This is the table on which a robot carries 600 kg racks. Racks are 900 square with a flat sheet underside that wants at least 0.4 m² of support; their corner legs leave 800 clear both ways.

Measure from the turning axis. The plate bolts onto a slewing ring whose top face is 295 above the ground and 410 across, with eight M10 threads, 25 deep, on a circle of 385, the first on the long axis. A camera looks up through the middle from a tube of 192 bore that ends 2 below the ring's top. The plate may reach 340 above the ground, and nothing may stand out of its upper face.

In a hard stop one end of the plate can carry 3.4 kN. Keep it below 25 kg. Hands touch its edges. 300 a year.

Support area and mass pull against each other. At 880 x 610 with R140 corners the plate offers 0.48 m², and in 15 mm aluminium it weighs 19.5 kg; steel would weigh 57. The rounded corners keep it within a circle of 965, inside the legs.

The plate bends most where it leaves the bolts, 247.5 from its end: 3,400 x 247.5/(590 x 15²/6) = 38 MPa as a mean over the width. The peak beside the first bolt is higher, but 6061-T6 yields only at about 240.

Eight counterbores, 20 across and 10.5 deep, sink the M10 heads 0.5 below the surface and leave 4.5 under them. The camera hole is 192, the same as the tube. A pocket of 100 x 124, 10 deep, lies near one end.

It is routed from plate in two settings, which needs no tooling. Edges on both faces are broken by 0.3. It is powder coated except on the bolted seats, where paint would creep and loosen the screws.

The model, in CadQuery:

```python
"""Load plate. The origin is on the turning axis, at the plate's underside, which lies on the ring's top face 295 above the ground."""

import math
import cadquery as cq

CLEAR = {3: 3.4, 4: 4.5, 5: 5.5, 6: 6.6, 8: 9, 10: 11}  # clearance holes
EDGE_BREAK = 0.3  # cut edges that a hand meets are broken by so much, or tumbled


def polar(r, angle, centre=(0, 0)):
    return centre[0] + r * math.cos(math.radians(angle)), centre[1] + r * math.sin(math.radians(angle))


def ring(r, count, start=0, centre=(0, 0)):
    return [polar(r, start + 360 * k / count, centre) for k in range(count)]


PLATE_L = 880
PLATE_W = 610
PLATE_R = 140
PLATE_T = 15
CAMERA_HOLE = 192
PLATE_HOLES, PLATE_BORE, PLATE_BORE_DEPTH = ring(385 / 2, 8), 20, 10.5
POCKET_X, POCKET_L, POCKET_W, POCKET_R, POCKET_DEPTH = -300, 100, 124, 4, 10


pocket = (
    cq.Workplane("XY", origin=(POCKET_X, 0, PLATE_T - POCKET_DEPTH))
    .rect(POCKET_L, POCKET_W)
    .extrude(POCKET_DEPTH)
    .edges("|Z")
    .fillet(POCKET_R)
)

plate = (
    cq.Workplane("XY")
    .rect(PLATE_L, PLATE_W)
    .extrude(PLATE_T)
    .edges("|Z")
    .fillet(PLATE_R)
    .faces(">Z")
    .workplane(origin=(0, 0, PLATE_T))
    .hole(CAMERA_HOLE)
    .faces(">Z")
    .workplane(origin=(0, 0, PLATE_T))
    .pushPoints(PLATE_HOLES)
    .cboreHole(CLEAR[10], PLATE_BORE, PLATE_BORE_DEPTH)
    .cut(pocket)
    .faces("<Z or >Z")
    .edges()
    .chamfer(EDGE_BREAK)
)

result = plate
```
